A model truck with eight driven wheels needs one lengthwise shaft that feeds all four axles. Taking the drive gear as zero, pinions draw torque near 80 and 184 mm, both forward and aft. The shaft runs dry in 4.9 mm bores at ±8, ±56, ±104, ±160 and +208 mm. Its front end rests in a through bore that begins at +228.9, its rear end in a blind one that begins at -205.1 and ends at -210.5. Gears and pinions have cross-shaped bores for 4.7 mm over ribs of 1.8 mm, and the shaft must slide through all of them from the rear. Only the gear at +216 mm and slit bushes at +40, +144 and +224 mm grip it, and keep it from creeping lengthwise. Each half carries 0.15 N m on a climb, when the end pinions may lag by 10 degrees at most, and 0.37 N m when wheels jam. One piece is wanted.

The bores fix the section, so the material has to supply the stiffness. Of the torque in each half, all of it runs to 80 mm and half of it on to 184, which twists like the full torque over 132 mm. The cross has a torsion constant of about 14.8 mm⁴. In acetal, the usual material for such shafts, 150 · 132 / (1000 · 14.8) is 1.3 rad, or some 75 degrees. In aluminium it is 3 degrees.

Jammed wheels give 370 · 1.8 / 14.8 = 45 MPa in shear, well below the 160 or so at which 6061-T6 yields.

The shaft is a length of extruded cross section, sawn to 439.8 mm and anodised for a harder surface in the dry bores. That length reaches 3.0 mm into the front bore and 2.8 into the rear one. It has no shoulder or collar, because anything that stands out would stop it from sliding through the gears.

CAD program (CadQuery, mm):

```python
"""Main shaft. A length of extruded cross section along X; its middle is the origin, 12 mm ahead of the drive gear. It yields at 1.3 N m; the clutches of four wedged wheels pass 0.37."""

import cadquery as cq

U = 8  # pitch of holes and studs
GAP = 0.1  # each element stays this far inside its grid space
SHAFT = 4.7
RIB = 1.8
AXLES = (184, 80, -80, -184)
BAY = 3 * U
NOSE_X = 232
TAIL_X = AXLES[3] - BAY
LENGTH = NOSE_X - TAIL_X - 2 * GAP

shaft = (
    cq.Workplane("YZ")
    .box(2 * SHAFT, RIB, LENGTH)
    .union(cq.Workplane("YZ").box(RIB, 2 * SHAFT, LENGTH))
    .intersect(cq.Workplane("YZ").cylinder(LENGTH, SHAFT / 2), clean=True)
)

result = shaft
```
